- Job: hold the lower edge of a plastic cover to the steel deck of an indoor robot, so that it cannot flap or be pulled out.
- Datum: the deck's top face, and the upright plane of the cover's boss.
- Deck: one M4 tapped hole, 16 mm inboard of the boss plane. The deck ends 4 mm outboard of that plane.
- Cover: a flat boss, 14 mm across, centred 13.5 mm above the deck and in line with the tapped hole. An M4 screw comes through it from outside and stands 4 mm out of the boss; this part must give it a thread.
- Load: knocks on the cover only.
- The cover is removed for service, so the thread is used repeatedly.
- Indoor air, with floor cleaning nearby.
- 120 a year.

Two faces at right angles, each with one screw, suggest a simple angle. I laser-cut it from 1.9 mm DC01 steel and bend it once, which needs no tool of its own.

The foot is 26 mm long and 20 mm wide, with a 4.5 mm hole 16 mm from the upright's back. That leaves room for a driver beside the upright.

A thread cut in 1.9 mm sheet would have fewer than three turns of M4, too few for repeated service. The upright therefore has a 5.4 mm hole for a self-clinching nut, 13.5 mm above the foot's underside. The nut's flange stays clear of the bend, which has a 1.9 mm inside radius. The upright ends at 22 mm, leaving 5.8 mm of sheet over the hole.

Black powder coat protects the steel; the nut's hole is masked.

The part in build123d (millimetres):

```python
"""Hood bracket."""

import math
from build123d import *

CLEAR = {2.5: 2.9, 3: 3.4, 4: 4.5, 5: 5.5, 6: 6.6, 8: 9.0}
CLINCH_HOLE = 5.4  # self-clinching nut M4
DECK_T = 9.53
DECK_Z = 103
DECK_TOP = DECK_Z + DECK_T
APRON_Z = 126
HOOD_ANGLE, HOOD_ANGLE_SCREW = (20, 26, 22), (0, 16)  # width, foot, height
ANGLE_T = 1.9
UP = (Align.CENTER, Align.CENTER, Align.MIN)
CUT = Mode.SUBTRACT
FACING = Rot(90, 0, 0)  # z along -y, y up


def rod(d, z0, z1, mode=Mode.ADD):
    with Locations((0, 0, min(z0, z1))):
        Cylinder(d / 2, abs(z1 - z0), align=UP, mode=mode)


HOOD_ANGLE_EYE = (CLINCH_HOLE, APRON_Z - DECK_TOP)
size = HOOD_ANGLE
screws = [HOOD_ANGLE_SCREW]
eye = HOOD_ANGLE_EYE

width, foot, height = size
with BuildPart() as bracket:
    with BuildSketch(Plane.YZ) as section:
        Polygon((0, 0), (foot, 0), (foot, ANGLE_T), (ANGLE_T, ANGLE_T), (ANGLE_T, height), (0, height), align=None)
        for corner, radius in ((ANGLE_T, ANGLE_T), (0, 2 * ANGLE_T)):
            fillet([v for v in section.vertices() if math.dist((v.X, v.Y), (corner, corner)) < 1e-6], radius)
    extrude(amount=width / 2, both=True)
    with Locations(*screws):
        rod(CLEAR[4], 0, ANGLE_T, CUT)
    if eye:
        with Locations(Pos(0, 0, eye[1]) * FACING):
            rod(eye[0], -ANGLE_T, 0, CUT)

result = bracket.part
```
